A long return spring in an air cylinder would buckle and rub; this part must keep it straight. It moves with the piston.

Datum is the floor of the piston's pocket, 16.5 mm in diameter, looking forwards. A 7.92 mm steel rod runs through the middle. The spring is 15.6 mm outside and 13.2 inside, and pushes towards the datum with 15 to 32 N. Its far end sits on the floor of a second 16.5 mm pocket, 13.4 mm deep. That floor is 66.5 mm from the datum with the rod home and 28.4 mm at full stroke. The spring itself needs at least 27 mm there.

No more than 30 mm of spring may be unguided. The part should need no fastening and must not scratch the rod. It works in oil at 0 to 60 °C, for a million strokes. Yearly need: 10,000, for which one small tool can be paid.

A flanged sleeve between rod and spring meets the brief, with the spring itself holding the flange against the pocket's floor. Acetal lets the coils slide along it, stands oil, and at this quantity pays for a small mould.

Length decides the guiding. At 26 mm the sleeve stops 2.4 mm short of the far floor at full stroke. At home it leaves 66.5 − 13.4 − 26 = 27 mm of spring free.

The flange is 16.2 mm across, to centre itself in the pocket, and 1 mm thick, so the spring keeps 27.4 mm at full stroke.

The outside is 12.4 mm at the flange, 0.4 mm a side inside the coils. The bore is 8.6 mm there and narrows to 8.15 mm at the tip, 0.11 mm a side clear of the rod when centred. Both surfaces have 0.5° of draft in the same direction, which keeps the wall at 1.9 mm, and the core pulls out through the flange. A taper on the tip leads the coils on.

CAD program (build123d, mm):

```python
"""Spring guide. Flanged sleeve round the rod, drafted inside and out, with a lead-in for the coils; z = 0 is the flange's back."""

from math import radians, tan
from build123d import *

LEAD_L, LEAD = 1.2, 0.4  # taper on the tip that leads the coils on: its length, and its depth a side
GUIDE_D, GUIDE_BORE, GUIDE_L, GUIDE_DRAFT = 12.4, 8.6, 26, 0.5  # sleeve that keeps the spring from buckling
FLANGE_D, FLANGE_T = 16.2, 1  # the spring holds the sleeve in the piston by this flange

draft = GUIDE_L * tan(radians(GUIDE_DRAFT))
with BuildPart() as guide:
    with BuildSketch(Plane.XZ):
        Polygon((GUIDE_BORE / 2, 0), (FLANGE_D / 2, 0), (FLANGE_D / 2, FLANGE_T), (GUIDE_D / 2, FLANGE_T),
                (GUIDE_D / 2 - draft, GUIDE_L - LEAD_L), (GUIDE_D / 2 - draft - LEAD, GUIDE_L),
                (GUIDE_BORE / 2 - draft, GUIDE_L), align=None)
    revolve(axis=Axis.Z)

result = guide.part
```
